A drone's battery case is a C of 1.2 mm sheet (floor, one side, roof) with a plastic lid over each end. This part closes the open side.

Datum: underside of the floor sheet, middle of the case's length, and this part's outer face.
- Underside of the roof sheet: 328 mm up. Both sheets' edges end 4.6 mm inside the outer face.
- Roof: 4.5 mm holes at 11.6 mm in, 70 mm each side of the middle.
- Lids: overall length 280 mm. Each is 22 mm deep and reaches 19 mm over the case, with rounded inner corners and 2.5 mm walls. Screws enter from outside at 126 mm each side of the middle, 54.6 and 274.6 mm up.
- The part helps carry the floor: 7.9 kg of cells at 2.6 g, half of it here, 101 N.
- No access to the inside once closed.
- Needed: 240 a year.

The open side needs a wall, a ledge under the floor and a fixing under the roof. One channel of bent sheet gives all three. I use 1.2 mm 5052, which bends without cracking, then powder-coat it.

The lower flange lies under the floor sheet and carries its edge, so the 101 N presses the two together. The upper flange lies under the roof and is drawn to it by two screws. The flanges are 234 mm long and stop 1 mm short of each lid.

The wall between them runs on to 274 mm, so the lids slip over it. These ears start about 5 mm in from the flanges, which clears the lids' rounded corners.

Since nobody can hold a nut inside, all six screw points have 5.4 mm holes for M4 clinch nuts, pressed in before the case is closed. The two in the upper flange lie 7 mm from its free edge; 6 mm would be 0.9 mm less than such a nut needs to keep the edge from bulging. The lower flange is just as wide, so one stop setting on the press brake serves both bends.

The model, in build123d:

```python
"""Battery back. Closes the case; one flange carries the floor, the other is screwed under the roof.

z points up. The origin is at the middle of the case's length and width, 2.75 mm below the underside of the floor sheet;
this part's outer face is at x = -48.25.
"""

from build123d import *

def four(x, y):
    return [(x, y), (-x, y), (-x, -y), (x, -y)]


CLINCH_HOLE = 5.4  # M4 self-clinching nut
ARM_Z = 1120
ROOT_H = 64
DECK_T = 2.5
UPPER_DECK_Z = ARM_Z + ROOT_H / 2
BELLY_Z = 884
BELLY_T = 2.5
BELLY_TOP = BELLY_Z + BELLY_T
PACK_W = 102
PACK_L = 280
PACK_SHEET = 1.2
END_WALL = 2.5
END_DEPTH = 22
PACK_SKIN = END_WALL + 0.25
ROOF_TOP = UPPER_DECK_Z + DECK_T + ROOT_H - BELLY_TOP  # top of the roof sheet
ROOF_Z, PACK_H = ROOF_TOP - PACK_SHEET, ROOF_TOP + PACK_SKIN
SHELL_L, SHELL_BEND = PACK_L - 2 * END_WALL - 1, 2.5
FLANGE_W, FLANGE_SCREW_Y = 18, 70
PACK_SCREW_Z = 110
PACK_SCREW_IN = 14
LOW = (Align.CENTER, Align.CENTER, Align.MIN)


def disc(d, z0, z1, at=((0, 0),), mode=Mode.ADD):
    with Locations(*[(x, y, z0) for x, y in at]):
        Cylinder(d / 2, z1 - z0, align=LOW, mode=mode)


def drilled(at, along, d, depth, lead_in=0):
    with Locations(Plane(at, z_dir=along)):
        Cylinder(d / 2, depth, align=LOW, mode=Mode.SUBTRACT)
        if lead_in:
            Cone(d / 2 + lead_in, d / 2, lead_in, align=LOW, mode=Mode.SUBTRACT)


def strip(path, thickness, radius, plane=Plane.XY):
    """The section of a bent sheet whose middle follows the path."""
    with BuildSketch() as section:
        with BuildLine():
            FilletPolyline(*path, radius=radius + thickness / 2)
        trace(line_width=thickness)
    return plane * section.sketch


SHELL_X, SHELL_FLOOR, SHELL_ROOF = PACK_W / 2 - PACK_SKIN - PACK_SHEET / 2, PACK_SKIN + PACK_SHEET / 2, ROOF_Z + PACK_SHEET / 2
PACK_SCREWS = [(y, PACK_H / 2 + z) for y, z in four(PACK_L / 2 - PACK_SCREW_IN, PACK_SCREW_Z)]
FLANGE_SCREWS = [(FLANGE_W - 7 - SHELL_X, y) for y in (FLANGE_SCREW_Y, -FLANGE_SCREW_Y)]  # a clinch nut needs 6.9 to the free edge
BACK_LOW, BACK_HIGH, FLANGE_L, BACK_EAR = SHELL_FLOOR - PACK_SHEET, SHELL_ROOF - PACK_SHEET, PACK_L - 2 * END_DEPTH - 2, 5

tip = FLANGE_W - SHELL_X
with BuildPart() as back:
    extrude(strip([(tip, BACK_LOW), (-SHELL_X, BACK_LOW), (-SHELL_X, BACK_HIGH), (tip, BACK_HIGH)], PACK_SHEET, SHELL_BEND, Plane.XZ), FLANGE_L / 2, both=True)
    with Locations((-SHELL_X, 0, BACK_LOW + BACK_EAR)):
        Box(PACK_SHEET, SHELL_L, BACK_HIGH - BACK_LOW - 2 * BACK_EAR, align=LOW)
    disc(CLINCH_HOLE, BACK_HIGH - PACK_SHEET, PACK_H, FLANGE_SCREWS, Mode.SUBTRACT)
    for y, z in PACK_SCREWS:
        drilled((-PACK_W / 2, y, z), (1, 0, 0), CLINCH_HOLE, 2 * PACK_SKIN)

result = back.part
```
